- Job: hold the plugs of a floor-mounted robot at its foot, and pass their cables on as one harness.
- Datum: the middle between two M8 threads, 120 apart, on a level iron pad, milled as far as 48 mm to the inner side. There the rim of the robot's base stands 50 mm from the datum, up to 20 above the pad; higher up, the robot's guard leaves 60 mm clear.
- Inner side: an M63 gland, 30 deep inside, its axis 88 above the pad, in line with the harness.
- Outer side: three power sockets (flange 55 square, spigot 36, M4 screws on a 44 square), four sockets with M20 threads, two fittings with M16 threads.
- Cables up to 13.5 mm thick fan out inside.
- A separate lid with a foam frame seals on the upper rim, and comes off for wiring.
- An M6 earth screw is needed.
- Dust, scale and splashes, IP65; 400 V inside.
- 400 a year.

Nine connectors and a gland need flat walls and a tight shell. At 400 a year that is laser-cut 3 mm DC01, folded up on four sides, its corners welded shut and painted black. A 16 mm disc masks the seat of the earth screw during painting, since paint would insulate it; the bare steel is greased against rust once the lug is on. A drawn or cast box would need a tool.

- **Width 200:** three 55 mm flanges at a pitch of 60 take 175.
- **Height 150:** the power sockets sit at 110, the M20 row at 63 and the M16 row at 29, which leaves the rim free for the foam.
- **Length 240:** from the gland's inner end to the sockets' backs 195 mm remain for the cables to fan out.
- The floor holes lie 46 from the inner wall, so most of the box stands outward, clear of the guard, and 4 mm from the rim of the base.
- Clinch-nut holes take the M4, M5 and M6 screws, since 3 mm is too thin for good threads. The four for the lid are in the long sides, 16 below the rim, so no screw pierces the seal.
- The screws do pierce the walls and the floor, and with open nuts splashes would creep in along the threads. For IP65 all 17 nuts are closed at their inner end, and the two M8 floor screws have sealing washers under their heads. Closed nuts take the same holes, but their threads must be deep enough for the screws, which reach 4 mm past the wall, and 5.3 at the earth.

The part in FreeCAD (millimetres):

```python
"""Connector box. The origin is the middle of the floor's underside, with Z up and the inner side toward +X; the brief's datum lies at x = 74.
BOX_FEET and CONNECTOR_BOX_X are counted from the robot's upright first axis."""

import FreeCAD as App
import Part
from FreeCAD import Vector

CLEAR = {3: 3.4, 4: 4.5, 5: 5.5, 6: 6.6, 8: 9, 10: 11, 12: 13.5, 16: 17.5, 20: 22, 24: 25}
CLINCH = {4: (5.4, 7.9, 2), 5: (6.4, 8.7, 2), 6: (8.7, 11, 4)}  # self-clinching nuts: shank, body, height when open; the box has closed ones, which take the same holes
SHEET_T = 3
SHEET_R = 3
CORNER_GAP = 0.3
CONNECTOR_BOX = (240, 200, 150)
CONNECTOR_BOX_X = -514


def on(axis, x=0, y=0, z=0):
    """The placement at a point that looks along an axis, such as "-Y"."""
    way = Vector(*[(1 if axis[0] == "+" else -1) * (axis[1] == name) for name in "XYZ"])
    x_dir = Vector(0, 1, 0) if axis[1] == "X" else Vector(1, 0, 0)
    return App.Placement(Vector(x, y, z), App.Rotation(x_dir, way.cross(x_dir), way, "ZXY"))


def corners(w, h):
    return [(w / 2, h / 2), (-w / 2, h / 2), (-w / 2, -h / 2), (w / 2, -h / 2)]


def drilled(plane, points, d, depth):
    """What holes through a sheet of this depth take away."""
    return [Part.makeCylinder(d / 2, depth + 1, Vector(u, v, -depth - 0.5)).transformed(plane.toMatrix()) for u, v in points]


MIDDLE = [(0, 0)]
BOX_FEET = [(-440, -60), (-440, 60)]
SOCKET_WALL = on("-X", -CONNECTOR_BOX[0] / 2, 0, 85)
POWER_SOCKETS = {"A1": (-60, -25), "A2": (0, -25), "A3": (60, -25)}
POWER_SPIGOT = 36
POWER_SCREWS = corners(44, 44)
SOCKET_SCREWS = [(u + x, v + y) for u, v in POWER_SOCKETS.values() for x, y in POWER_SCREWS]
ROUND_SOCKETS = {"A4": (-22, 22, 20), "A5": (22, 22, 20), "A6": (66, 22, 20), "data": (-66, 22, 20), "tool": (-30, 56, 16), "air": (30, 56, 16)}
BOX_EARTH = on("+Y", -50, CONNECTOR_BOX[1] / 2, 40)  # 16 mm round the earth screw stays unpainted outside
HARNESS_WAY = on("+X", CONNECTOR_BOX[0] / 2, 0, 88)
HARNESS_GLAND = 63
LID_SCREW_DOWN = 16


def lid_screws(box):
    """Places of a lid's screws on the +Y and -Y walls of its box."""
    return [on(side + "Y", x, int(side + "1") * box[1] / 2, box[2] - LID_SCREW_DOWN) for side in "+-" for x in (-box[0] / 4, box[0] / 4)]


# feet
cuts = drilled(on("-Z"), [(x - CONNECTOR_BOX_X, y) for x, y in BOX_FEET], CLEAR[8], SHEET_T)
# harness way
cuts += drilled(HARNESS_WAY, MIDDLE, HARNESS_GLAND + 0.3, SHEET_T)
# motor sockets
cuts += drilled(SOCKET_WALL, POWER_SOCKETS.values(), POWER_SPIGOT + 0.5, SHEET_T)
cuts += drilled(SOCKET_WALL, SOCKET_SCREWS, CLINCH[4][0], SHEET_T)
# round sockets
for u, v, d in ROUND_SOCKETS.values():
    cuts += drilled(SOCKET_WALL, [(u, v)], d + 0.3, SHEET_T)
# earth screw
cuts += drilled(BOX_EARTH, MIDDLE, CLINCH[6][0], SHEET_T)
# lid
for seat in lid_screws(CONNECTOR_BOX):
    cuts += drilled(seat, MIDDLE, CLINCH[5][0], SHEET_T)


def fold_tray(length, width, high):
    """A sheet floor with its long edges, and its ends too, bent up."""
    t, bend = SHEET_T, SHEET_T + SHEET_R
    floor = Part.makeBox(length - 2 * bend, width - 2 * bend, t, Vector(bend - length / 2, bend - width / 2, 0))
    sides = []
    for turn in (0, 90, 180, 270):
        out, span = (length / 2, width) if turn % 180 == 0 else (width / 2, length)
        root, leaf = span - 2 * bend, span - 2 * (t + CORNER_GAP)
        x = out - bend
        profile = Part.makePolygon([Vector(x, -root / 2, 0), Vector(x, root / 2, 0), Vector(x, root / 2, t), Vector(x, -root / 2, t), Vector(x, -root / 2, 0)])
        knee = Part.Face(profile).revolve(Vector(x, 0, bend), Vector(0, -1, 0), 90)
        wall = Part.makeBox(t, leaf, high - bend, Vector(out - t, -leaf / 2, bend))
        sides += [side.rotated(Vector(0, 0, 0), Vector(0, 0, 1), turn) for side in (knee, wall)]
    return floor.multiFuse(sides).removeSplitter()


sheet = fold_tray(*CONNECTOR_BOX)

result = sheet.cut(cuts)
Part.show(result)
```
